Background: the first reduction in a drive wheel's gearbox. A motor pinion drives this gear, which turns an upright shaft. Heights are from the top of the shaft's upper bearing.

- Motor pinion: 21 teeth, module 1.5, 20°, toothed from 13 to 31 mm; centres 70.5 mm apart.
- Shaft: Ø20 with a 6 mm key; above it an M16 × 1.5 thread with a nut 8 mm high, whose seat is at 22 mm. The nut clamps this gear down on the bearing's inner ring, Ø31 outside.
- The housing floor round the bearing is at 11 mm, the cover at 32 mm.
- Torque 17 N m in service, 56 N m under the brake, both directions.
- Splash oil, 860 rpm.
- 400 a year.

Floor and cover leave 21 mm of height, and the nut has to fit in it as well. Centres of 70.5 mm at module 1.5 make 94 teeth for the pair, so this gear has 73 and is Ø112.5 outside.

The teeth run from 13 to 30 mm, which clears floor and cover by 2 mm each. The top is dished to 22 mm inside Ø84, so the nut sits down in the gear and ends level with it. A 9 mm web remains.

Below the web a hub reaches down to the bearing. It is Ø32 with a 0.5 mm chamfer, so it presses on the inner ring alone.

Under the brake the teeth carry 56 N m/54.75 mm = 1.0 kN, only about 90 MPa at the root. I still choose 16MnCr5, hobbed and case hardened, because the flanks must last against a hard pinion. The bore is ground and the keyway broached.

The model, in CadQuery:

```python
"""Spur gear."""

from math import acos, cos, degrees, pi, radians, sin, tan
import cadquery as cq

KEYS = {5: (5, 3, 2.3), 6: (6, 3.5, 2.8), 10: (8, 5, 3.3)}  # DIN 6885 by width: height, depth in the shaft and in the hub
PINION_BEARING = (20, 42, 15)
SPUR_MODULE = 1.5
SPUR_TEETH = 73
SPUR_BACKLASH = 0.1
SPUR_HUB_L, SPUR_FACE, SPUR_NUT_Z, SPUR_KEY = 13, 17, 22, (6, 18)


def polar(radius, angle):
    return radius * cos(radians(angle)), radius * sin(radians(angle))


def turned(profile):
    """A solid of revolution about Z from its (diameter, z) corners."""
    points = [(d / 2, z) for d, z in profile]
    return cq.Workplane("XZ").polyline(points).close().revolve(360, (0, 0), (0, 1))


def keyway(bore_d, width):
    """Through a hub, on the +x side of its bore."""
    return cq.Workplane("XY").box(bore_d / 2 + KEYS[width][2], width, 200, centered=(False, True, True))


def gear_outline(module, teeth, backlash, z):
    """Involute teeth of 20 degrees; one stands on +x."""
    pitch = module * teeth / 2
    base, root, tip = pitch * cos(radians(20)), pitch - 1.25 * module, pitch + module

    def involute(r):
        a = acos(base / r)
        return tan(a) - a

    def half(r):
        return degrees((pi * module / 2 - backlash) / (2 * pitch) + involute(pitch) - involute(r))

    step = 360 / teeth
    outline = cq.Workplane("XY", origin=(0, 0, z)).moveTo(*polar(root, -half(root)))
    for k in range(teeth):
        mid = k * step
        outline = (
            outline.threePointArc(polar(pitch, mid - half(pitch)), polar(tip, mid - half(tip)))
            .threePointArc(polar(tip, mid), polar(tip, mid + half(tip)))
            .threePointArc(polar(pitch, mid + half(pitch)), polar(root, mid + half(root)))
            .threePointArc(polar(root, mid + step / 2), polar(root, mid + step - half(root)))
        )
    return outline.close()


SPUR_L = SPUR_HUB_L + SPUR_FACE

hub = turned([(0, 0), (32, 0), (32, SPUR_HUB_L - 2), (36, SPUR_HUB_L), (0, SPUR_HUB_L)]).faces("<Z").edges().chamfer(0.5)
recess = turned([(0, SPUR_NUT_Z), (84, SPUR_NUT_Z), (92, SPUR_L), (0, SPUR_L)])

result = (
    gear_outline(SPUR_MODULE, SPUR_TEETH, SPUR_BACKLASH, SPUR_HUB_L)
    .extrude(SPUR_FACE)
    .cut(recess)
    .union(hub)
    .faces("<Z")
    .workplane(origin=(0, 0, 0))
    .hole(PINION_BEARING[0])
    .edges(cq.selectors.RadiusNthSelector(0))  # both ends of the bore
    .chamfer(0.5)
    .cut(keyway(PINION_BEARING[0], SPUR_KEY[0]))
)
```
